Please design the wheel body for a desktop robot that rolls freely on two wheels (2,000 a year). Its outer side is on view all the time.

z runs outward from the tyre's middle plane. The arm's face stands at z = -10 and doesn't turn. From it comes a fixed axle with two ball bearings, 4 × 9 × 4, at z = -8 to -4 and -2 to 2, with a 5.4 spacer between. The axle's head, also 5.4 wide, ends at 4.54 and needs a hex key from outside before a disc of 23.3 × 1.5 covers it.

The silicone tyre is 16 wide and 47 across. Inside it has a radius of 19.9 and a rib, 11 wide, down to radius 18.1; it is meant to be stretched on.

A sideways knock of 30 N at the tread puts 118 N on each bearing. Stay within 19 outboard of the middle plane.

Both bearings must line up and the visible face should be clean, so I turn the rim from 6061 bar. The face, tyre seat and outer bearing seat come from one chucking, the back and the other seat from a second.

The seats are 8.99 mm, a light press. Between them a lip of 8 mm bore and 2 mm thickness stops both outer rings and clears the spacer.

The tyre sits at radius 20.3, 0.4 mm over its moulded size, so it grips. A groove 11 mm wide and 1.8 mm deep holds its rib against side loads.

In front, a hollow of 32 mm diameter takes out metal round the axle's head and leaves 2.5 mm under the groove. Its mouth is only 21 mm, which leaves a ledge for the cover disc in a seat of 23.4 mm. A narrow ridge at z = 10 edges the face. At the back, the hub ends 0.5 mm short of the arm.

CAD program (CadQuery, mm):

```python
"""Rim."""

import cadquery as cq

LEG_T = 8
LEG_Z = 55.5
SMALL_BEARING = (4, 9, 4)
SEAT_PRESS = 0.01
WHEEL_Z = 73.5
TYRE_W = 16
RIM_R, RIDGE_R, RIDGE_W, RIDGE_Z, CAP_D, CAP_Z = 20.3, 16, 0.6, 10, 23.4, 8.3
BACK_Z, BACK_HUB_R, BACK_HUB_Z = -8.7, 6.5, -9.5
GROOVE_R, GROOVE_W, CAP_T, MOUTH_D, HOLLOW_D, HOLLOW_TOP, LIP_D = 18.5, 11, 1.5, 21, 32, 5.5, 8
SPACER_L = 2
SEAT_Z = LEG_Z + LEG_T + SPACER_L - WHEEL_Z
HOLLOW_Z = SEAT_Z + 2 * SMALL_BEARING[2] + SPACER_L


def turned(profile):
    """A solid of revolution about z from (radius, z) corners."""
    return cq.Workplane("XZ").polyline(profile).close().revolve(360, (0, 0, 0), (0, 1, 0))


RIM_FRONT = [(RIDGE_R + RIDGE_W / 2, RIDGE_Z), (RIM_R, TYRE_W / 2), (RIM_R, GROOVE_W / 2)]
RIM_BACK = [(BACK_HUB_R, BACK_HUB_Z), (BACK_HUB_R + 1.5, BACK_Z - 0.3), (RIDGE_R, BACK_Z), (RIDGE_R + 0.3, BACK_Z + 0.3), (RIM_R, 0.5 - TYRE_W / 2), (RIM_R, -GROOVE_W / 2)]
RIM_BORE = [(RIDGE_R - RIDGE_W / 2, RIDGE_Z), (CAP_D / 2, CAP_Z - 0.2), (CAP_D / 2, CAP_Z - CAP_T), (MOUTH_D / 2, CAP_Z - CAP_T), (MOUTH_D / 2, HOLLOW_TOP)]
SEAT_R = (SMALL_BEARING[1] - SEAT_PRESS) / 2
RIM_SEAT = [(SEAT_R + 0.3, HOLLOW_Z), (SEAT_R, HOLLOW_Z - 0.3), (SEAT_R, HOLLOW_Z - SMALL_BEARING[2]), (LIP_D / 2, HOLLOW_Z - SMALL_BEARING[2])]
RIM_BACK_SEAT = [(SEAT_R + 0.3, BACK_HUB_Z), (SEAT_R, BACK_HUB_Z + 0.3), (SEAT_R, SEAT_Z + SMALL_BEARING[2]), (LIP_D / 2, SEAT_Z + SMALL_BEARING[2])]

hollow = [(HOLLOW_D / 2, HOLLOW_TOP), (HOLLOW_D / 2, HOLLOW_Z)]
groove = [(GROOVE_R, -GROOVE_W / 2), (GROOVE_R, GROOVE_W / 2)]

result = turned(RIM_BORE + hollow + RIM_SEAT + RIM_BACK_SEAT[::-1] + RIM_BACK + groove + RIM_FRONT[::-1])
```
